A coloured band closes the joint between front cover and deck, round the nose of a driverless truck. Datum: midway between its two fixing points; forward, sideways and up.

- Fixing: M6 threads 340 mm to each side, in a flat steel face in the datum plane. Washers are 18 mm wide, and heads must not stand out.
- Plan: the front is an arc of 1150 mm radius, 68 mm ahead. Corners are 100 mm in radius. The flanks are 900 mm apart where they end, 136 mm behind.
- Deck's edge above: 18 mm up at the front, 25 mm up 6 mm behind the datum, 69 mm up at the rear.
- Cover's edge below: 3 mm down within 288 mm of the centre, about 25 mm down beyond 324 mm, rising to 22 mm up at the rear.
- Gaps of about 0.5 mm.
- 600 a year; no large injection mould.

A shallow, curved strip 900 mm wide suits vacuum forming: one simple tool, and a router that cuts both wavy edges afterwards. I use ABS with a 4 mm wall, painted in the signal colour. The flanks have 1° of draft, so the part leaves its tool.

At the front the band is only about 20 mm tall, too low for a screw with its washer. Beyond 324 mm from the centre the cover's edge drops, and the band grows to some 47 mm. The fixing points lie there.

At each one the sheet is drawn inward into a round well, 21 mm wide at its floor and opening outward. The floor's back rests on the steel face, so the screw clamps plastic against metal without bending the band. The well is at least 8 mm deep, and hides washer and screw head together, 7.6 mm high. The holes are 6.6 mm and drilled in a jig.

The model, in build123d:

```python
"""Band. Here x points to the rear and z up from the floor; the datum, midway between the fixing points, is at (-296, 0, 984)."""

import math
from functools import cache
from build123d import *

LENGTH = 1640
WIDTH = 990
SIDES = (-1, 1)
CLEAR = {3: 3.4, 4: 4.5, 5: 5.5, 6: 6.6, 8: 9, 10: 11, 12: 13.5}  # clearance holes of metric screws
WASHER = (6.4, 18, 1.6)
FORK_LENGTH = 1230
NOSE = FORK_LENGTH - LENGTH
SIDE = 450
SEAM = -160
TOP = 1110
FRONT = -388


def polar(radius, angle):
    return radius * math.cos(math.radians(angle)), radius * math.sin(math.radians(angle))


WALL, DRAFT, GAP = 4, 1, 0.5
NOSE_R, CORNER_R, BAND_FRONT, BAND_CORNER_R = 1150, 70, -364, 100
BAND_EDGE = [(-400, 953), (-285, 961, 150), (SEAM, 1006)]
DECK_EDGE = [(-400, 998), (-290, 1009, 150), (SEAM, 1053)]
BAND_STEP = [(288, 981), (324, 959)]  # (y, z): the band is narrow between its two screws
BAND_SCREW, BAND_BAR_X = (340, 984), -296


def plan_view(z):
    return Plane.XY.offset(z)


def side_view(y):
    """Sketch plane in (x, z); it extrudes toward -y."""
    return Plane.XZ.offset(-y)


def end_view(x):
    """Sketch plane in (y, z); it extrudes toward +x."""
    return Plane.YZ.offset(x)


def outline(corners):
    """A face from corners (u, v), or (u, v, radius) where a corner is rounded."""
    points = [Vector(*c[:2]) for c in corners]
    if sum(a.X * b.Y - b.X * a.Y for a, b in zip(points, points[1:] + points[:1])) < 0:
        corners, points = corners[::-1], points[::-1]
    arcs = []
    for k, here in enumerate(points):
        radius = corners[k][2] if len(corners[k]) > 2 else 0
        back, on = (points[k - 1] - here).normalized(), (points[(k + 1) % len(points)] - here).normalized()
        half = math.radians(back.get_angle(on)) / 2
        leg = radius / math.tan(half)
        arcs.append((here + back * leg, here + (back + on).normalized() * (radius / math.sin(half) - radius), here + on * leg) if radius else (here,))
    edges = []
    for arc, following in zip(arcs, arcs[1:] + arcs[:1]):
        if len(arc) == 3:
            edges.append(Edge.make_three_point_arc(*arc))
        if (following[0] - arc[-1]).length > 1e-6:
            edges.append(Edge.make_line(arc[-1], following[0]))
    return Face(Wire(edges))


def disc(d, at=(0, 0)):
    return Face(Wire.make_circle(d / 2, Plane((*at, 0))))


def mirrored(half, axis):
    """The corners of a symmetric outline, from those of one half."""
    return half + [(*(-v if k == axis else v for k, v in enumerate(c[:2])), *c[2:]) for c in half[::-1]]


def pad(plane, sketch, amount):
    extrude(plane * sketch, amount=amount)


def holes(plane, centres, d, depth):
    extrude([plane * disc(d, c) for c in centres], amount=depth, mode=Mode.SUBTRACT)


def spin(profile, plane=Plane.XY, mode=Mode.ADD):
    """Revolves a profile (radius, height) about the plane's normal."""
    revolve(plane.location * (Plane.XZ * outline(profile)), Axis(plane.origin, plane.z_dir), mode=mode)


def nose_plan(lean=0, inset=0, proud=0):
    """The nose from above: a front arc, two corners and drafted flanks. lean is 0 at the cover and 1 at the band."""
    front, corner = FRONT + lean * (BAND_FRONT - FRONT), CORNER_R + lean * (BAND_CORNER_R - CORNER_R)
    centre, out, along = Vector(front + NOSE_R, 0), Vector(*polar(1, 90 + DRAFT)), Vector(*polar(1, DRAFT))
    offset = Vector(SEAM, SIDE + proud) - out * corner - centre
    knee = centre + offset - along * (offset.dot(along) + math.sqrt((NOSE_R - corner) ** 2 - offset.dot(out) ** 2))
    radial, r = (knee - centre).normalized(), corner - inset
    half = [knee + radial * r, knee + (radial + out).normalized() * r, knee + out * r, Vector(SEAM, SIDE + proud - inset / out.Y)]
    twin = [Vector(p.X, -p.Y) for p in half]
    return Face(Wire([Edge.make_three_point_arc(half[0], (front + inset, 0), twin[0]), Edge.make_three_point_arc(*twin[:3]), Edge.make_line(*twin[2:]),
                      Edge.make_line(twin[3], half[3]), Edge.make_line(half[3], half[2]), Edge.make_three_point_arc(*half[2::-1])]))


def below(edge, rise=0):
    """All that lies under an edge given in side view."""
    corners = [(x, z + rise, *r) for x, z, *r in edge]
    with BuildPart() as room:
        pad(side_view(WIDTH / 2), outline([(NOSE - 60, 0), (NOSE - 60, corners[0][1]), *corners, (SEAM + 20, corners[-1][1]), (SEAM + 20, 0)]), WIDTH)
    return room.part


def below_band(rise=0):
    (y0, z0), (y1, z1) = BAND_STEP
    step = lambda dz: outline(mirrored([(y1 + 50, z1 - 30), (y1 + 50, z1 - 5 + dz + rise), (y1, z1 + dz + rise, 20), (y0, z0 + dz + rise, 20)], 0))
    with BuildPart() as room:
        add(below(BAND_EDGE, rise))
        loft([end_view(NOSE - 50) * step(-3), end_view(BAND_BAR_X) * step(1.5)])
    return room.part


def nose_prism(lean, inset=0):
    with BuildPart() as prism:
        pad(plan_view(100), nose_plan(lean, inset), TOP)
    return prism.part


@cache
def band_body(inset=0):
    """The band's outside with its two screw wells, or with an inset the room inside it."""
    (y, z), r = BAND_SCREW, WASHER[1] / 2 + 1.5 + inset
    with BuildPart() as body:
        add(nose_prism(1, inset))
        for s in SIDES:
            spin([(0, 0), (r, 0, 1.5 + inset), (r + 2, 30), (0, 30)], Plane((BAND_BAR_X - WALL + inset, s * y, z), z_dir=(-1, 0, 0)), Mode.SUBTRACT)
    return body.part


with BuildPart() as band:
    add(band_body())
    add(below(DECK_EDGE), mode=Mode.INTERSECT)
    add(below_band(GAP), mode=Mode.SUBTRACT)
    add(band_body(WALL), mode=Mode.SUBTRACT)
    split(bisect_by=end_view(SEAM - GAP), keep=Keep.BOTTOM)
    holes(end_view(BAND_BAR_X), [(s * BAND_SCREW[0], BAND_SCREW[1]) for s in SIDES], CLEAR[6], -WALL)

result = band.part
```
